- The hand of a drumming robot. It holds a mallet or brush, and is also seen empty.
- Datum: the flat face of the wrist bracket, at the wrist's centre line.
- Bracket: four M2 clearance holes on a 14 mm circle, at 45° to the sides. The screws come from the bracket's side.
- Tool grip: 19.5 mm wide, with two M3 cross holes 8 mm apart. The grip extends 5 mm past the hole nearer the wrist.
- Tool mass to 0.1 kg.
- The wrist axis lies 25 mm behind the datum and runs through the grip's width. Its motor gives 1.3 N m at most, so an empty hand can push with 22 N at 60 mm from that axis.
- Two a year, one for each arm.

The grip wants two parallel cheeks, so the hand is a U, 20 mm between the prongs and 35 mm long. The M3 holes lie 11 and 19 mm from the base, which keeps the grip's end 2 mm clear of the bends.

It is cut from 2 mm 5052 by laser. The U is deeper than it is wide, so it is formed over a mandrel. The four M2 holes in the base are tapped after bending. The screws then need no nuts inside the fork, where the grip sits.

Each prong is 20 mm wide and ends in two 5 mm tines round a notch 10 mm wide and 10 mm deep. If one tine takes the full 22 N sideways at its tip, it sees about 16 MPa near the root. The tine ends are rounded.

CAD program (OpenSCAD, mm):

```openscad
// Prong fork. The two prongs, each with two tines; a mallet is bolted between them.

$fn = 96;

eps = 0.01;
THICK = 2;
M2 = 2;
M3_CLEAR = 3.4;
HORN_PCD = 14;
HORN_SCREWS = [for (a = [45:90:315]) HORN_PCD / 2 * [cos(a), sin(a)]];
PRONG_L = 35;
PRONG_GAP = 20;
PRONG_W = 20;
PRONG_NOTCH = 10;
PRONG_HOLES = [11, 19];

module rounded_rectangle(width, height, r) {
    translate([-width / 2, 0])
        offset(r = r) offset(delta = -r)
            square([width, height]);
}

// A U of sheet, width over its legs: the outside of its base lies on the x axis.
module u_section(width, height, t) {
    intersection() {
        difference() {
            rounded_rectangle(width, 2 * height, 2 * t);
            translate([0, t])
                rounded_rectangle(width - 2 * t, 2 * height, t);
        }
        translate([-width / 2, 0])
            square([width, height]);
    }
}

// One prong seen from the side, its tines down; it runs on above the base of the U.
module prong() {
    difference() {
        offset(r = THICK) offset(delta = -THICK)
            difference() {
                translate([-PRONG_W / 2, -PRONG_L])
                    square([PRONG_W, PRONG_L + 2 * THICK]);
                hull()
                    for (z = [PRONG_NOTCH / 2, -PRONG_NOTCH / 2])
                        translate([0, z - PRONG_L])
                            circle(d = PRONG_NOTCH);
            }
        for (z = PRONG_HOLES)
            translate([0, -z])
                circle(d = M3_CLEAR);
    }
}

difference() {
    intersection() {
        rotate([-90, 0, 0])
            linear_extrude(PRONG_W + 2 * eps, center = true)
                u_section(PRONG_GAP + 2 * THICK, PRONG_L + eps, THICK);
        rotate([90, 0, 90])
            linear_extrude(2 * PRONG_GAP, center = true)
                prong();
    }
    for (p = HORN_SCREWS)
        translate([p[0], p[1], -THICK - eps])
            cylinder(d = M2, h = THICK + 2 * eps);
}
```
